Users set an end switch by sliding its carrier round a drum and locking it. The drum is 24.4 mm in diameter with a groove 3.3 mm wide, whose middle is the datum. Inside the drum, under the groove, waits a loose block with an M3 thread and a crown that measures 4.2 mm across, round the drum. The crown bears on the drum's bore at radius 10.8 mm; the block's shoulders lie at radius 9.2 mm and its underside at 7.1 mm. The switch's tab is fixed by an M3 screw 13.6 mm forward of the datum. A flange stands 17.6 mm forward, a 25 mm rim starts 4 mm behind, and nothing may reach beyond radius 22 mm. The lock pulls with about 830 N and will be undone many times, as will the switch's screw. We need 20,000 a year of this hand.

I choose glass-filled PBT, moulded, because the sector shape has curved seats and several cored holes. It spans 32 degrees and ends at radius 20 mm.

The foot is 7 mm long and rests on the drum on both sides of the groove, so the clamp screw can't tip it in. The M3 × 8 screw's head sinks below the outer face, with 3.4 mm of resin under it. Two pegs reach into the groove and straddle the block's crown with 0.2 mm of play each side. They keep the block from turning with the screw.

The switch sits on a lower step at 17.8 mm. Threads in resin would wear out with repeated use, so its screw goes into a brass M3 insert melted into a 7 mm boss, which stays clear of the drum. A hollow between the two screws keeps the walls even. One flank has a skirt and a small dimple, and the back edge has an index notch.

The part in build123d (millimetres):

```python
"""Left switch holder."""

import math
from functools import cache
from build123d import *

DRAFT = 0.6
BARREL_D = 24.4
SLOT_W = 3.3  # the groove between barrel and end cover
HOLDER_R, HOLDER_ARC, HOLDER_UNDER_R, HOLDER_LEAN, HOLDER_EDGE = 20, 32, 15, 5, 0.5
HOLDER_BACK, HOLDER_STEP, HOLDER_FRONT, STEP_Y = 5, 10.5, 17.2, 17.8
SKIRT_R, SKIRT_T, FOOT_L, HOLDER_CORNER, BOSS_PLAY = 13, 1.4, 7, 1.5, 0.4
CLAMP_SINK_D = 5.8
CLAMP_SEAT = 15.6
CLAMP_HOLE = 3.4
SWITCH_SCREW_Z = 13.6
INSERT_D = 4
SWITCH_BOSS_D = 7
HOLLOW_W, HOLLOW_L, HOLLOW_Z = 4.4, 5, 7
INDEX_W, INDEX_H = 0.6, 0.3
DIMPLE_D, DIMPLE_H, DIMPLE_R, DIMPLE_BACK = 1.4, 0.2, 16.5, 2.8  # in the flank above the skirt
FIX_CROWN_W = 4.2
PEG_T, PEG_Y, PEG_PLAY = 0.9, 9.5, 0.2
SLOPE = math.tan(math.radians(DRAFT))


def polar(radius, angle):
    return radius * math.cos(math.radians(angle)), radius * math.sin(math.radians(angle))


def outline(corners, plane=Plane.XZ):
    """A sketch through corners (u, v) or (u, v, fillet); on XZ it is a section to revolve."""
    points = [tuple(c[:2]) for c in corners]
    clockwise = sum(a[0] * b[1] - a[1] * b[0] for a, b in zip(points, points[1:] + points[:1])) < 0
    with BuildSketch(plane) as sketch:
        Polygon(*(points[::-1] if clockwise else points), align=None)
        for u, v, radius in (c for c in corners if len(c) == 3):
            fillet(sketch.vertices().sort_by_distance((u, v, 0))[0], radius)
    return sketch.sketch


def both_sides(corners):
    """A half outline and its mirror image about x = 0."""
    return [*corners, *[(-u, *rest) for u, *rest in reversed(corners)]]


def bore(corners, at, inward):
    """Cuts a hole of that section into the piece being built."""
    section = Plane(origin=at, z_dir=-Vector(inward)).location * outline(corners)
    revolve(section, Axis(at, inward), mode=Mode.SUBTRACT)


def upward(y, z=0):
    """A plane square to the holder's radius, at that height: its x is the holder's, its normal +y."""
    return Plane(origin=(0, y, z), x_dir=(1, 0, 0), z_dir=(0, 1, 0))


@cache
def make_left_holder():
    """A sector that a screw clamps across the groove; the switch's tab is screwed on its front step."""
    wedge = [(0, 0), polar(2 * HOLDER_R, 90 - HOLDER_ARC / 2), polar(2 * HOLDER_R, 90 + HOLDER_ARC / 2)]
    width = STEP_Y * math.tan(math.radians(HOLDER_ARC / 2))
    with BuildPart() as holder:
        extrude(outline(both_sides([(width, HOLDER_BACK, HOLDER_CORNER), (width, -HOLDER_STEP)]), upward(STEP_Y)), HOLDER_R - STEP_Y + 1, taper=HOLDER_LEAN)
        Cylinder(HOLDER_R, 2 * HOLDER_R, mode=Mode.INTERSECT)
        fillet(holder.faces().sort_by(Axis.Y)[-1].edges().filter_by(lambda edge: edge.center().Z < HOLDER_STEP - 1), HOLDER_EDGE)
        extrude(outline(both_sides([(width, HOLDER_BACK, HOLDER_CORNER), (width, -HOLDER_FRONT)]), upward(STEP_Y)), PEG_Y - STEP_Y, taper=DRAFT)
        Cylinder(HOLDER_UNDER_R, 2 * HOLDER_R, mode=Mode.SUBTRACT)
        x, y = polar(SKIRT_R, 90 - HOLDER_ARC / 2)
        skirt = [(x - SKIRT_T, y), (width, y), (width, HOLDER_UNDER_R), (x - SKIRT_T - 0.1, HOLDER_UNDER_R)]
        extrude(outline(skirt, Plane.XY), SWITCH_SCREW_Z)
        with BuildSketch(upward(HOLDER_UNDER_R + 0.5)):
            Rectangle(2 * width, FOOT_L)
            with Locations((0, -SWITCH_SCREW_Z)):
                Circle(SWITCH_BOSS_D / 2)
        extrude(amount=-5, taper=1)
        extrude(outline(wedge, Plane.XY), HOLDER_R, both=True, mode=Mode.INTERSECT)
        # The foot lies on the cover's lip and on the barrel, whose draft it follows; the insert's boss clears the barrel.
        seat, clear = BARREL_D / 2, BARREL_D / 2 + BOSS_PLAY
        revolve(outline([(0, -FOOT_L), (seat, -FOOT_L), (seat, SLOT_W / 2), (seat + (FOOT_L - SLOT_W / 2) * SLOPE, FOOT_L),
                         (clear, FOOT_L), (clear, HOLDER_R), (0, HOLDER_R)]), mode=Mode.SUBTRACT)
        # Two pegs ride in the groove and straddle the fixing block's crown.
        with BuildSketch(upward(BARREL_D / 2)):
            with GridLocations(FIX_CROWN_W + 2 * PEG_PLAY + PEG_T, 0, 2, 1):
                Rectangle(PEG_T, SLOT_W - 2 * PEG_PLAY)
        extrude(amount=PEG_Y - BARREL_D / 2)
        with BuildSketch(upward(BARREL_D / 2, HOLLOW_Z)):
            with Locations((-0.3, 0)):
                RectangleRounded(HOLLOW_W, HOLLOW_L, 0.8)
        extrude(amount=STEP_Y + 0.4 - BARREL_D / 2, taper=1, mode=Mode.SUBTRACT)
        fillet(holder.faces().filter_by(Axis.Y).sort_by(Axis.Y)[-1].edges(), 0.5)
        depth, r = HOLDER_R - CLAMP_SEAT, CLAMP_SINK_D / 2
        bore([(0, 0), (r + depth * SLOPE, 0), (r, -depth), (CLAMP_HOLE / 2, -depth), (CLAMP_HOLE / 2, -HOLDER_R), (0, -HOLDER_R)], (0, HOLDER_R, 0), (0, -1, 0))
        with BuildSketch(upward(STEP_Y, SWITCH_SCREW_Z)):
            Circle(INSERT_D / 2)
        extrude(amount=-STEP_Y, mode=Mode.SUBTRACT)
        flank = 90 - HOLDER_ARC / 2
        bore([(0, 0), (DIMPLE_D / 2, 0), (DIMPLE_D / 2 - 2 * DIMPLE_H, -DIMPLE_H), (0, -DIMPLE_H)], (*polar(DIMPLE_R, flank), -DIMPLE_BACK), (*polar(1, flank + 90), 0))
        index = both_sides([(INDEX_W, HOLDER_BACK + INDEX_H), (0.05, HOLDER_BACK - INDEX_H)])
        extrude(outline(index, upward(HOLDER_R)), HOLDER_UNDER_R - HOLDER_R - 1, mode=Mode.SUBTRACT)
    return holder.part


result = make_left_holder()
```
